- Closes the underside of a servo's case against water and carries one end of its circuit board.
- Datum: centre of the joint face, z up, x toward the lead.
- Above: an aluminium case section, 59.5 x 29 mm, with counterbores 4.5 mm across and 1.5 deep at (±26.6, ±11.35). It must be located there.
- Joint seal: O-ring of 0.8 mm cord.
- On the same four axes, 2.5 mm screws come from below. Their heads are 4.5 across and 1.6 high and bear at z = -3.2; each shank has an O-ring of 0.6 mm cord.
- Board: 52.4 x 22.8 mm with cut corners, underside at z = -2.2, solder tails down to -3.7. At the -x end it hangs on the motor's tabs and must not be pushed up.
- At +x, a rubber grommet's flanges, 2.45 mm apart, straddle the joint.
- Rain, mud, up to 70 °C inside.
- 20,000 a year.

The cover needs dowels, a seal groove, board rests and screw seats in one shallow tray. Injection moulding in PA6-GF30 forms them all in one straight pull, with 1 degree of draft on the walls.

The tray is 5.7 mm high with a 1.5 mm floor, which leaves 0.5 mm under the solder tails. The wall is 2.45 mm thick at the rim, to fill the gap between the grommet's flanges. A groove 1 mm wide then leaves lands of 0.75 and 0.7 mm. The groove is 0.6 deep and squeezes the cord by 25%. It passes inside the screws, so their holes lie outside the sealed space; a ring in a gland 3.45 mm across keeps mud out of each.

Hollow dowels, 4.3 mm across and 1.3 high, surround the screws and enter the counterbores with 0.2 mm of play. Corner steps carry the board at the lead end. At the motor end they stop 0.3 mm short, so they cannot load the soldered tabs. Corner recesses sink the screw heads, and a 0.4 mm dimple keeps the gate's scar below the face.

CAD program (CadQuery, mm):

```python
"""Bottom cover. The origin is the centre of its underside; the joint face, the brief's datum, lies at z = BASE_H = 5.7."""

import math
import cadquery as cq

LENGTH = 59.5
WIDTH = 29
CORNER_R = 0.6
BASE_H = 5.7
DRAFT = 1
WALL = 1.5
INNER_R = 0.5
SCREW_INSET = 3.15
SCREW_GRID = LENGTH - 2 * SCREW_INSET, WIDTH - 2 * SCREW_INSET, 2, 2
SCREW_HOLE = 2.7
DOWEL_D = 4.3
DOWEL_H = 1.3
DOWEL_CHAMFER = 0.2
# outlines with eight sides: how far inside the case's ends and sides, how far inside the screws' axes, and the corners' radius
TRAY_ROOM = 2.45, 2.45, 4, 1.5
SEAL_LINE = 1.25, 1.25, 2.75, 3  # the joint's O-ring passes inside the screws, with lands of 0.7 or more
GROOVE_W = 1
GROOVE_DEPTH = 0.6
RECESS, RECESS_H, DIMPLE_D, DIMPLE_DEPTH = 5.5, 1.8, 2.6, 0.4
HEAD_SEAT_Z, HEAD_BORE = 2.5, 4.6
GLAND_D = 3.45
GLAND_H = 0.75
STEP_L, BOARD_GAP = 6.2, 0.3  # the gap is under the board's motor end, which hangs on the motor's tabs
BOARD_Z = 3.5


def level(z):
    return cq.Workplane("XY", origin=(0, 0, z))


def rounded_rect(length, width):
    return cq.Sketch().rect(length, width).vertices().fillet(CORNER_R).reset()


def octagon(outline, grow=0):
    """The outline, with all its sides moved outwards by grow."""
    end, side, corner, radius = outline
    end, side, corner = end - grow, side - grow, corner - grow
    return (
        cq.Sketch()
        .rect(LENGTH - 2 * end, WIDTH - 2 * side)
        .vertices()
        .chamfer(2 * SCREW_INSET + corner * math.sqrt(2) - end - side)
        .reset()
        .vertices()
        .fillet(radius + grow)
        .reset()
    )


def tray_room(rim_z, depth):
    """The inside of the cover, from its rim down."""
    room = level(rim_z).placeSketch(octagon(TRAY_ROOM)).extrude(-depth, taper=DRAFT)
    return room.faces("<Z").edges().fillet(INNER_R)


def seal_groove(z):
    inside = level(z).placeSketch(octagon(SEAL_LINE, -GROOVE_W / 2)).extrude(-GROOVE_DEPTH)
    return level(z).placeSketch(octagon(SEAL_LINE, GROOVE_W / 2)).extrude(-GROOVE_DEPTH).cut(inside)


def case_dowels(z):
    """Dowels that stand on that level, on all four screws' axes."""
    dowels = level(z).rarray(*SCREW_GRID).circle(DOWEL_D / 2).extrude(DOWEL_H)
    return dowels.faces(">Z").edges().chamfer(DOWEL_CHAMFER)


cover = level(BASE_H).placeSketch(rounded_rect(LENGTH, WIDTH)).extrude(-BASE_H, taper=DRAFT)
cover = cover.cut(tray_room(BASE_H, BASE_H - WALL))

# corner steps; the board rests on those at the lead's end
step_y = (WIDTH - STEP_L) / 2 - WALL
for end, top in (-1, BOARD_Z - BOARD_GAP), (1, BOARD_Z):
    step_x = end * ((LENGTH - STEP_L) / 2 - WALL)
    cover = cover.union(
        level(WALL)
        .pushPoints([(step_x, -step_y), (step_x, step_y)])
        .placeSketch(rounded_rect(STEP_L, STEP_L))
        .extrude(top - WALL, taper=DRAFT)
    )

cover = cover.union(case_dowels(BASE_H)).cut(seal_groove(BASE_H))

# corner recesses for the screw heads
cover = cover.cut(
    level(0)
    .rarray(LENGTH, WIDTH, 2, 2)
    .placeSketch(rounded_rect(2 * RECESS, 2 * RECESS))
    .extrude(RECESS_H, taper=DRAFT)
)
for diameter, depth in (
    (SCREW_HOLE, BASE_H + DOWEL_H),
    (HEAD_BORE, HEAD_SEAT_Z),
    (GLAND_D, HEAD_SEAT_Z + GLAND_H),
):
    cover = cover.cut(level(0).rarray(*SCREW_GRID).circle(diameter / 2).extrude(depth))

# dimple that keeps the gate's scar below the face
cover = cover.cut(level(0).circle(DIMPLE_D / 2).extrude(DIMPLE_DEPTH))

result = cover
```
